- Left side of a small toy jeep; carries both axles and the roof.
- Datum: floor midway between axles; x to the tail, z up, mm.
- Axles: 2 mm steel, turning, at x ±53, z 17.5.
- Six cross panels, 3 ±0.2 thick, lie flush with the wall's edge. Tab centres (x, z) and slope:
  - bumper −83.5, 25.7, upright
  - nose −78.5, 42.3, 64°
  - bonnet −50.9, 54.3, 3°
  - windscreen −25.6, 67.3, 75°
  - rear frame 74.1, 65.6, 80° leaning forward
  - tailgate 76.5, 36, upright
- Tabs are 13.08 long; the bumper's 5.08.
- Roof: z 76 to 79, x −22.4 to 71.7, with 13.08 bridges centred at x −4, 25, 58.
- Load: 50 N from the roof; 37 N at the rear axle.
- Open side windows; doors, handles and arches marked.
- Hand assembly, nothing to dry. Dry use.
- 5,000 a year.

The panels' lines draw most of the outline, so this is a flat profile, laser-cut from 3 mm MDF without a tool. Notches 13 mm long (5 mm for the bumper) grip each tab by its ends with 0.08 mm, so the spread in board thickness doesn't alter the fit. Four tabs along the top stand between and beside the roof's three bridges.

The sill at z 20 is above the axles. A lobe of 17.5 mm radius therefore drops round each one, to 3 mm above the floor, and carries a 2.3 mm hole. At the rear, 37 N on 2 × 3 mm of hole is about 6 MPa.

Three windows leave 6.2 mm pillars between them. Above them only 2.5 mm of board remains under the roof's seats, and behind the rear window only 2.4 mm beside the rear frame's notch; those are the weak places under a pressing hand, and need a test. Doors, handles and arches are scored 0.3 mm deep in the same laser job.

CAD program (CadQuery, mm):

```python
"""Left wall, drawn flat: x and the origin are the brief's, y is the brief's z, and the outside face lies on z = 3."""

import cadquery as cq
from math import atan2, cos, degrees, hypot, radians, sin, tan

BOARD = 3
TAB = 13
SCORE_W, SCORE_DEPTH = 0.5, 0.3
WHEELBASE = 106
WHEEL_D = 35
AXLE_X, AXLE_Z = WHEELBASE / 2, WHEEL_D / 2
AXLE_HOLE = 2.3
LEAD_IN = 0.3
LENGTH, NOSE_X = 160, -83.5
TAIL_X = NOSE_X + LENGTH
SILL_Z, KNEE_Z, BELT_Z, EAVES_Z = 20, 32, 52, 76
ROOF_Z = EAVES_Z + BOARD
NOSE_LEAN, NOSE_L = 26, 23.5
BONNET_RISE, BONNET_L = 3, 44.5
SCREEN_LEAN, BACK_LEAN = 15, 10
LOBE_R, LOBE_Z = 17.5, 20.5
ROOF_NOTCH_X = (-4, 25, 58)  # middles of the gaps between a wall's four top tabs


def along(start, angle, distance):
    """The point at that distance and angle from start."""
    return start[0] + distance * cos(radians(angle)), start[1] + distance * sin(radians(angle))


def leaning(start, lean, z):
    """The point at height z on a line that leans back from start."""
    return start[0] + (z - start[1]) * tan(radians(lean)), z


KNEE = (NOSE_X, KNEE_Z)
NOSE_TOP = along(KNEE, 90 - NOSE_LEAN, NOSE_L)
COWL = along(NOSE_TOP, BONNET_RISE, BONNET_L)
BROW = leaning(COWL, SCREEN_LEAN, ROOF_Z)
BELT = (TAIL_X, BELT_Z)
CREST = leaning(BELT, -BACK_LEAN, ROOF_Z)
# Seats: corner, angle, tab_at, tab
BUMPER = ((NOSE_X, SILL_Z), 90, 5.7, 5)
NOSE = (KNEE, 90 - NOSE_LEAN, 11.5, TAB)
BONNET = (NOSE_TOP, BONNET_RISE, 22.3, TAB)
WINDSCREEN = (COWL, 90 - SCREEN_LEAN, 12.3, TAB)
REAR_FRAME = (BELT, BACK_LEAN - 90, -13.8, TAB)
TAILGATE = (BELT, -90, 16, TAB)
SEATS = (BUMPER, NOSE, BONNET, WINDSCREEN, REAR_FRAME, TAILGATE)
WINDOW_Z0, WINDOW_Z1 = 54.5, 73.5
WINDOW_X0, WINDOW_X1, WINDOW_LEAN = -19.5, 69.4, 6
PILLAR = 6.2
DOOR_X = (-24.2, 10.8, 42.8)
DOOR_KNEE_Z, STEP_Z, WAIST_Z = 49.5, 27, 51.5
ARCH_Z, ARCH_TOP, ARCH_FOOT = 38.5, 17.2, 21.5  # height, and half widths
HANDLE_L, HANDLE_H, HANDLE_Z, HANDLE_AHEAD = 7, 3, 50.2, 6


def score_lines():
    """Arches, doors and handles on the outside of the left wall, each a list of points."""
    def arch(x):
        return [(x - ARCH_FOOT, STEP_Z), (x - ARCH_TOP, ARCH_Z), (x + ARCH_TOP, ARCH_Z), (x + ARCH_FOOT, STEP_Z)]

    def handle(x):
        corners = ((-1, -1), (1, -1), (1, 1), (-1, 1), (-1, -1))
        return [(x - HANDLE_AHEAD + i * HANDLE_L / 2, HANDLE_Z + k * HANDLE_H / 2) for i, k in corners]

    front, middle, rear = DOOR_X
    knee = (front, DOOR_KNEE_Z)
    return [
        [(NOSE_X + BOARD, STEP_Z), *arch(-AXLE_X), *arch(AXLE_X), (TAIL_X, STEP_Z)],
        [(front, STEP_Z), knee, leaning(knee, SCREEN_LEAN, ROOF_Z)],
        [(middle, ROOF_Z), (middle, STEP_Z)],
        handle(middle),
        handle(rear),
        [(rear, ROOF_Z), (rear, ARCH_Z)],
        [(rear, WAIST_Z), (TAIL_X, WAIST_Z)],
    ]


def side_windows():
    """Corners of the three side windows."""
    _, middle, rear = DOOR_X
    first, last = (WINDOW_X0, WINDOW_Z0), (WINDOW_X1, WINDOW_Z0)

    def post(x):
        return [(x, WINDOW_Z0), (x, WINDOW_Z1)]

    return [
        [leaning(first, SCREEN_LEAN, WINDOW_Z1), first, *post(middle - PILLAR / 2)],
        [*post(middle + PILLAR / 2)[::-1], *post(rear - PILLAR / 2)],
        [*post(rear + PILLAR / 2)[::-1], last, leaning(last, -WINDOW_LEAN, WINDOW_Z1)],
    ]


def roof_notch(x):
    """Corners of a roof notch, with a lead-in at its mouth."""
    half = TAB / 2
    return [
        (x - half, EAVES_Z),
        (x + half, EAVES_Z),
        (x + half, ROOF_Z - LEAD_IN),
        (x + half + LEAD_IN, ROOF_Z),
        (x - half - LEAD_IN, ROOF_Z),
        (x - half, ROOF_Z - LEAD_IN),
    ]


wall = (
    cq.Workplane("XY")
    .polyline([(NOSE_X, SILL_Z), (TAIL_X, SILL_Z), BELT, CREST, BROW, COWL, NOSE_TOP, KNEE])
    .close()
    .extrude(BOARD)
    .pushPoints([(-AXLE_X, LOBE_Z), (AXLE_X, LOBE_Z)])
    .circle(LOBE_R)
    .extrude(BOARD)
)
for corner, angle, tab_at, tab in SEATS:
    wall = wall.cut(
        cq.Workplane("XY")
        .transformed(offset=cq.Vector(*along(corner, angle, tab_at)), rotate=cq.Vector(0, 0, angle))
        .rect(tab, 2 * BOARD)
        .extrude(BOARD)
    )
for corners in [roof_notch(x) for x in ROOF_NOTCH_X] + side_windows():
    wall = wall.cut(cq.Workplane("XY").polyline(corners).close().extrude(BOARD))
wall = wall.cut(
    cq.Workplane("XY")
    .pushPoints([(-AXLE_X, AXLE_Z), (AXLE_X, AXLE_Z)])
    .circle(AXLE_HOLE / 2)
    .extrude(BOARD)
)

scores = cq.Sketch()
for line in score_lines():
    for a, b in zip(line, line[1:]):
        dx, dy = b[0] - a[0], b[1] - a[1]
        middle = ((a[0] + b[0]) / 2, (a[1] + b[1]) / 2)
        scores = scores.push([middle]).slot(hypot(dx, dy), SCORE_W, degrees(atan2(dy, dx)))
scores = scores.reset().clean()

result = wall.cut(
    cq.Workplane("XY", origin=(0, 0, BOARD)).placeSketch(scores).extrude(-SCORE_DEPTH)
)
```
